Each of nine places round a robot's skirt needs a seat for one ultrasonic and one infrared module. Seen from outside, with the middle of the ultrasonic cans as datum, those cans are 16 mm across, 22 mm apart and 14 mm long from a 50 x 20 mm board with holes at (-22, -7) and (22, 7). The infrared module sits 19 mm higher; its body is 29.5 x 11 mm, and its board has holes 18.5 mm to either side. The skirt's inner radius is 264.5 mm over a straight band from 13 mm below the datum to 27 mm above, and the cans must end at a radius of 269.5 mm. Only plug forces act; the yearly need is 450.

With cans 14 mm long that end at a radius of 269.5 mm, both boards must seat at 255.5 mm. The holder is therefore a block that is flat inside and curved outside to lie on the skirt, 9 mm thick in the middle and thinner toward its ends. It is bonded in place, so the skirt needs no screws through it. Powder-printed PA12 makes the curved back and the openings in one step.

The block is 54 x 37 mm and stays inside the skirt's straight band. Two 17 mm holes clear the cans by half a millimetre, and a 31 x 12 mm slot takes the infrared body.

Four 1.7 mm pilot holes take 2.2 mm tapping screws. They are 6.5 mm deep and stop about 1.6 mm or more short of the bonded face.

The model, in build123d:

```python
"""Sensor holder. The origin lies on the robot's upright axis at the floor: x points outward, y to the right as seen from outside, z up.
The brief's datum, the middle of the ultrasonic cans, is at y = 0, z = 126."""

import math
from functools import cache
from build123d import *

wall = 3  # of the formed shells
base_r, waist_r = 270, 137
band_z = 113
band_top = 153
band_r = 267.5
body_outline = [(0, 25), (240, 25), (base_r, 60, 30), (base_r, band_z - 6, 8), (band_r, band_z - 0.5, 2), (band_r, band_top + 0.5, 2),
                (base_r, band_top + 6, 8), (base_r, 199, 70), (169, 373, 360), (waist_r, 525, 900), (waist_r, 820), (0, 820)]
sonar_z = 126
sonar_pitch = 22
sonar_d = 16
infrared_z = 145
sensor_r = 255.5
sonar_holes, infrared_holes = [(-22, 119), (22, 133)], [(-18.5, infrared_z), (18.5, infrared_z)]
ADD, CUT, KEEP = Mode.ADD, Mode.SUBTRACT, Mode.INTERSECT
X, Y, Z = Vector(1, 0, 0), Vector(0, 1, 0), Vector(0, 0, 1)


def outline(corners):
    """A face inside corners (u, v) or (u, v, radius)."""
    ends, edges = [], []
    for k, (u, v, *radius) in enumerate(corners):
        here, r = Vector(u, v), radius[0] if radius else 0
        back, on = ((Vector(*corners[(k + step) % len(corners)][:2]) - here).normalized() for step in (-1, 1))
        half = math.radians(back.get_angle(on)) / 2
        reach = r / math.tan(half)
        ends.append((here + back * reach, here + (back + on).normalized() * r * (1 / math.sin(half) - 1), here + on * reach) if r > 0 else (here,))
    for corner, following in zip(ends, ends[1:] + ends[:1]):
        if len(corner) > 1:
            edges.append(Edge.make_three_point_arc(*corner))
        if (following[0] - corner[-1]).length > 1e-4:
            edges.append(Edge.make_line(corner[-1], following[0]))
    face = Face(Wire(edges))
    return face if face.normal_at().Z > 0 else -face


def inset(corners, by):
    """The same corners, moved inward."""
    moved = []
    for k, (u, v, *radius) in enumerate(corners):
        here = Vector(u, v)
        a, b = (here - Vector(*corners[k - 1][:2])).normalized(), (Vector(*corners[(k + 1) % len(corners)][:2]) - here).normalized()
        p = here + Vector(-a.Y - b.Y, a.X + b.X) * by / (1 + a.dot(b))
        moved.append((p.X, p.Y, *(r - by * math.copysign(1, a.cross(b).Z) for r in radius)))
    return moved


def oblong(u, v, length, width, radius=0):
    return [(u + a * length / 2, v + b * width / 2, radius) for a, b in ((-1, -1), (1, -1), (1, 1), (-1, 1))]


def prism(corners, axis, start, end, mode=ADD):
    """Extrudes an outline along an axis; it lies in y z, x z or x y."""
    plane, way = {"x": (Plane.YZ, X), "y": (Plane.XZ, Y), "z": (Plane.XY, Z)}[axis]
    extrude(Pos(way * start) * (plane * outline(corners)), end - start, dir=way, mode=mode)


def lathe(corners, mode=ADD):
    """Revolves an outline (radius, z) about z."""
    revolve(Plane.XZ * outline(corners), Axis.Z, mode=mode)


def pegs(d, starts, way, length, mode=ADD):
    add([Solid.make_cylinder(d / 2, length, Plane(Vector(start), z_dir=way)) for start in starts], mode=mode)


def holes(d, starts, way, depth):
    pegs(d, starts, way, depth, CUT)


@cache
def body_form(depth=0):
    """Skirt, shoulder and pedestal, that deep under the skin."""
    corners = inset(body_outline, depth)
    with BuildPart() as form:
        lathe([(0, corners[0][1]), *corners[1:-1], (0, corners[-1][1])])
    return form.solid()


@cache
def make_sensor_holder():
    with BuildPart() as holder:
        prism(oblong(0, 134, 54, 37, 3), "x", sensor_r, base_r)
        add(body_form(wall), mode=KEEP)
        holes(sonar_d + 1, [(sensor_r, s * sonar_pitch / 2, sonar_z) for s in (-1, 1)], X, 20)
        prism(oblong(0, infrared_z, 31, 12, 1), "x", sensor_r, base_r, CUT)
        holes(1.7, [(sensor_r, y, z) for y, z in sonar_holes + infrared_holes], X, 6.5)
    return holder.part


result = make_sensor_holder()
```
